- Carries a drone's spray lance, its aiming drive and its feed pipe along the left side.
- Datum: the lance's swivel axis; x forward, z up, in the beam's plane.
- Swivel: a 14 mm spindle at the datum; a 4 mm pin at (0, -21) keeps the feed fitting from turning.
- Drive: an M6 bolt at (-282, 22), pushing or pulling up to 1,100 N along the beam, 27.5 mm off its face.
- Stay: a second plate, 63 mm off the beam's face, joins the outer ends of the spindle and the drive's bolt.
- Support: M5 screws into two leg sockets at x = -245 and -695, z = 34 and 52.
- Feed pipe: axis at z = 0, 10 mm off the beam's face. M4 clamp screws at x = -140 and -570, z = ±9.5. Its front hexagon, 19 mm across flats, lies between x = -35 and -42; a like one lies between x = -628 and -635, with a 28 mm valve behind it, back to x = -702.
- Room: rails above z = 74; legs lean across the plane below z = -50.
- Load: 53 N of jet recoil, 1,272 mm ahead of the datum.
- Wet; 200 a year.

All these fixings lie in one plane, so a flat plate on edge holds them in line without joints. It is 5 mm 6061-T6, laser-cut; the spindle's hole is reamed, and the clamp screws' holes are tapped straight into the plate. Black anodising protects it.

The front hexagon's corners reach 11 mm from the pipe's axis but the beam is only 10 mm away, so a 12 x 14 mm window clears them. That window makes the most stressed section: 41 mm deep, with about 1,130 mm³ left. If the whole recoil bends it, 53 N x 1.31 m = 70 N m gives 62 MPa, and the drive's pull adds 8. The stay holds the far ends of spindle and bolt, so that pull hardly bends the plate sideways.

The plate rises to z = 62 only at the leg sockets, where it is screwed on. Two windows, 44 mm high, lighten its middle. Behind x = -620 its lower edge lies at z = 20, 6 mm clear of the valve.

The model, in FreeCAD:

```python
"""Lance beam. Stands on edge; in its own plane x runs forward and y is the height. The swivel's axis, the brief's datum, is at (470, 462)."""

import math

import FreeCAD as App
import Part
from FreeCAD import Vector

CLEAR = {2: 2.4, 3: 3.4, 4: 4.5, 5: 5.5, 6: 6.6}  # clearance holes, ISO 273
ARM_Z = 556
BOX = 40
RAIL_BOTTOM = ARM_Z - BOX / 2
LEG_X = 225
SOCKET_CROSS = (22, 40)
BEAM_T = 5
BEAM_WINDOWS, BEAM_WINDOW_Z = ((-66, 28), (61, 154)), (442, 486)
SWIVEL_X = 470
LANCE_Z = 462
ACTUATOR_BACK = 282
ACTUATOR_Z = 484
STAY_BOLT = 6
EYE_NECK = 34
EYE_PIN_R = 21
EYE_PIN = 4
SPINDLE_D = 14
NIPPLE_WINDOW = (12, 14)  # in the beam, for the corners of the feed pipe's nipple
SADDLE_BOLT = 9.5
SADDLE_X = (-100, 330)
ACTUATOR_AT = (SWIVEL_X - ACTUATOR_BACK, ACTUATOR_Z)
Z = Vector(0, 0, 1)


def hole(d, depth, points):
    return [Part.makeCylinder(d / 2, depth, Vector(x, y, 0), Z) for x, y in points]


def outline(points, radius):
    """A face through the corners; a third number at a corner is its own radius."""
    corners = [Vector(p[0], p[1], 0) for p in points]
    arcs = []
    for i, p in enumerate(points):
        r = p[2] if len(p) > 2 else radius
        corner = corners[i]
        back = (corners[i - 1] - corner).normalize()
        ahead = (corners[(i + 1) % len(corners)] - corner).normalize()
        half = back.getAngle(ahead) / 2
        setback = r / math.tan(half)
        middle = (back + ahead).normalize() * (r / math.sin(half) - r)
        arcs.append((corner + back * setback, corner + middle, corner + ahead * setback))
    edges = []
    for i, (start, middle, end) in enumerate(arcs):
        edges.append(Part.Arc(start, middle, end).toShape())
        edges.append(Part.LineSegment(end, arcs[(i + 1) % len(arcs)][0]).toShape())
    return Part.Face(Part.Wire(edges))


def panel(xs, ys, radius):
    return outline([(xs[0], ys[0]), (xs[1], ys[0]), (xs[1], ys[1]), (xs[0], ys[1])], radius)


low, top = 446, RAIL_BOTTOM - 12
(x0, _), (_, x1) = BEAM_WINDOWS
edge = [(-LEG_X - 15, top), (-LEG_X - 15, 482), (-150, 482), (-120, low), (x0 - 6, low, 2), (x0 - 6, BEAM_WINDOW_Z[0] - 11), (x1 + 6, BEAM_WINDOW_Z[0] - 11), (x1 + 6, low, 2),
        (SWIVEL_X - 40, low, 10), (SWIVEL_X - 14, LANCE_Z - 30), (SWIVEL_X + 20, LANCE_Z - 30), (SWIVEL_X + 20, LANCE_Z + 20, 10),
        (LEG_X + 60, 500, 20), (LEG_X + 15, top), (LEG_X - 15, top), (LEG_X - 40, 500, 10), (-LEG_X + 40, 500, 10), (-LEG_X + 15, top)]
beam = outline(edge, 5).extrude(Z * BEAM_T)

cuts = [panel(xs, BEAM_WINDOW_Z, 4).extrude(Z * BEAM_T) for xs in BEAM_WINDOWS]
(w, h), port = NIPPLE_WINDOW, SWIVEL_X - EYE_NECK
cuts.append(panel((port - w, port), (LANCE_Z - h / 2, LANCE_Z + h / 2), 2).extrude(Z * BEAM_T))
cuts += hole(STAY_BOLT + 0.1, BEAM_T, [ACTUATOR_AT])
cuts += hole(CLEAR[5], BEAM_T, [(x, RAIL_BOTTOM - z) for x in (-LEG_X, LEG_X) for z in SOCKET_CROSS])
cuts += hole(SPINDLE_D, BEAM_T, [(SWIVEL_X, LANCE_Z)])
cuts += hole(EYE_PIN + 0.1, BEAM_T, [(SWIVEL_X, LANCE_Z - EYE_PIN_R)])
cuts += hole(4, BEAM_T, [(x, LANCE_Z + s * SADDLE_BOLT) for x in SADDLE_X for s in (-1, 1)])

result = beam.cut(cuts)
Part.show(result)
```
